A small free-running wheel holds up the nose of a robot vacuum and trails behind a swivel.
- It turns on a fixed 3 mm steel pin, 12 mm above the floor, between two cheeks at least 16.4 mm apart.
- From 15 mm above the floor upward it is inside a round hood, 38 mm across and centred 7 mm ahead of the pin.
- The nose may settle by up to 0.5 mm.
- Load: a few newtons in normal running, 50 N at worst when the robot comes off a step.
- It swivels on the spot whenever the robot turns, and must not scratch wood or laminate.
- No lubrication. Grit and hair are certain.
- 200,000 pieces a year.

A wheel that swivels on the spot scrubs the floor across its width, so I crown it. The tread falls 0.5 mm from the middle to the rounding at each side, with a 20 mm radius at the crest, and it rolls on a narrow band. The finished diameter is 23.6 mm, which lowers the nose by 0.2 mm, and the pin drops another 0.1 mm in its bore, so the nose settles 0.3 mm, within the 0.5 allowed. The side edges are rounded by 3.5 mm so they can't cut into wood and don't rub on the hood. They clear it by 0.44 mm with the wheel centred. The wheel can shift 0.1 mm back on its pin and 0.2 mm sideways, which closes the gap by 0.96 × 0.1 + 0.30 × 0.2 = 0.16 mm and leaves 0.28 mm; that is to be tested. A rounding of 1.5 mm would be enough for the wood, but it clears the hood by only 0.15 mm, and there the same play closes 0.93 × 0.1 + 0.37 × 0.2 = 0.17 mm, so the wheel could rub.

It is 16 mm wide, which leaves at least 0.2 mm to each cheek. The 3.2 mm bore runs directly on the pin; at 50 N the pressure is 50 / (3 × 16) = 1 MPa, which dry PA6 takes without a bush.

A solid wheel of this size would sink and go out of round in the mould. Both sides are hollowed, leaving a 2.4 mm web, a hub with a 2 mm wall and a rim 2.3 to 3 mm thick, which thins away where its side edges are rounded. The injection mould parts round the crown.

CAD program (CadQuery, mm):

```python
"""Caster wheel, lying on its side: the pin's axis is z, and the origin is the middle of the wheel."""

import math

import cadquery as cq

CASTER_D = 24
CASTER_W = 16

r, half = CASTER_D / 2, CASTER_W / 2

profile = (
    cq.Sketch()
    .polygon([(1.6, -half), (r - 1.2, -half), (r, 0), (r - 1.2, half), (1.6, half), (1.6, -half)])
    .vertices(">>X[-2]")
    .fillet(3.5)  # the round side edges clear the hood
    .reset()
    .vertices(">X")
    .fillet(20)
    .reset()
)
wheel = cq.Workplane("XZ").placeSketch(profile).revolve(360, (0, 0, 0), (0, 1, 0))

# a ring-shaped pocket in each side, its walls leaning in by 1.5 degrees
lean = (half - 1.2) * math.tan(math.radians(1.5))
pocket = (
    cq.Workplane("XZ")
    .polyline([(7.4 / 2, half), (r - 3, half), (r - 3 - lean, 1.2), (7.4 / 2 + lean, 1.2)])
    .close()
    .revolve(360, (0, 0, 0), (0, 1, 0))
)

result = wheel.cut(pocket).cut(pocket.mirror("XY"))
```
